This part closes the back and top of a removable belt guard. Its partner forms the front and left walls, and the pair slides off to the left as one. Datum: the fan shaft's axis and the belt's middle plane; x to the right, z up, y forward, in mm.

- Partner: left wall's inner face at x -230, front wall's inner face at y +40, top edges at z 74. The left wall ends at y -20.
- Fan shaft: 30 across. The guard must pass it.
- Shaft tunnel: its left side, and its floor as far as x +38, are slotted from y -22 to +44 to let the guard in. Roof inside at z 76, floor's underside at z -68.
- Fixed pan: its right wall slopes from (2, -250) to (38, -68), rear edge at y -16. Leave no finger gap there.
- Skid runners: tops at z -250.
- Suction filter and hoses, to the left: the filter's bowl begins at x -280 and hangs down to z 22, in the guard's way. Before the guard slides off, the filter is unscrewed from its bracket and moved aside with its hoses, and the pressure hose is undone at the valve block. The rear stop button's lead runs beside that hose: it is held down below z -250 while the guard passes over it, so that it isn't caught or crushed.
- Side rail, further left: inner face at x -458, top at z -142. The guard slides 226 mm, as far as the rail, and is then tipped out over it.

It keeps out fingers and splashes only. 300 a year.

Back and top are one 2 mm S235 sheet with a single bend. It fits inside the partner's walls, so the two are welded along plain edges.

The sheet is 208 mm wide, from the left wall to x -22. That edge stops 7 mm short of the fan shaft, so the guard can go in from the left without being split. The top lies at z 74, which leaves 2 mm under the tunnel's roof.

Below the shaft the wall can reach further. A nose runs on to the right, with its edge slanted like the pan's wall. It overlaps the pan's rear edge and passes 2 mm behind it, which is too little for a finger. It ends 2 mm under the tunnel floor.

The lower edge stays 8 mm above the runners, so it doesn't scrape when the guard slides. A 3 mm corner is cut off the top sheet where the partner's bend is round. The welded guard is then painted.

The model, in CadQuery:

```python
"""Pump guard back: back and top of the belt guard. Drawn in the machine's frame: the belt's middle plane is at y 90, the fan shaft's axis at x 0, z 710."""

import cadquery as cq

TUBE_30 = (30, 30, 3, 4)
DECK_Z = 400
DECK_TOP = DECK_Z + TUBE_30[1]
SKID_TOP = DECK_TOP + TUBE_30[1]
TROUGH_Z = (642, 702)
PUMP_GUARD_X = (-232, -22)
PUMP_GUARD_Y = (70, 132)
PUMP_GUARD_Z = (SKID_TOP + 8, 784)
PAN_WALL = [(2, SKID_TOP), (38, TROUGH_Z[0])]
GUARD_GAP = 2
GUARD_T = 2


def pump_guard_nose(y):
    """Under the fan shaft a wall of the pump guard reaches on to the belt pan."""
    x, z0, z1 = PUMP_GUARD_X[1], PUMP_GUARD_Z[0], TROUGH_Z[0] - GUARD_GAP
    return (
        cq.Workplane("XZ", origin=(0, y, 0))
        .polyline([(x, z0), (PAN_WALL[0][0] + 4, z0), (PAN_WALL[1][0] + 2, z1), (x, z1)])
        .close()
        .extrude(GUARD_T)
        .edges("|Y")
        .edges("not <X")
        .fillet(3)
    )


(x0, x1), (y0, y1), (z0, z1) = PUMP_GUARD_X, PUMP_GUARD_Y, PUMP_GUARD_Z
left, front = x0 + GUARD_T, y1 - GUARD_T
inner = 2  # bend's inner radius
bend = inner + GUARD_T

result = (
    cq.Workplane("YZ", origin=(left, 0, 0))
    .moveTo(front, z1)
    .lineTo(y0 + bend, z1)
    .tangentArcPoint((y0, z1 - bend), relative=False)
    .lineTo(y0, z0)
    .lineTo(y0 + GUARD_T, z0)
    .lineTo(y0 + GUARD_T, z1 - bend)
    .tangentArcPoint((y0 + bend, z1 - GUARD_T), relative=False)
    .lineTo(front, z1 - GUARD_T)
    .close()
    .extrude(x1 - left)
    .edges("|Z")
    .edges("<X")
    .edges(">Y")
    .chamfer(3)
    .union(pump_guard_nose(y0 + GUARD_T))
)
```
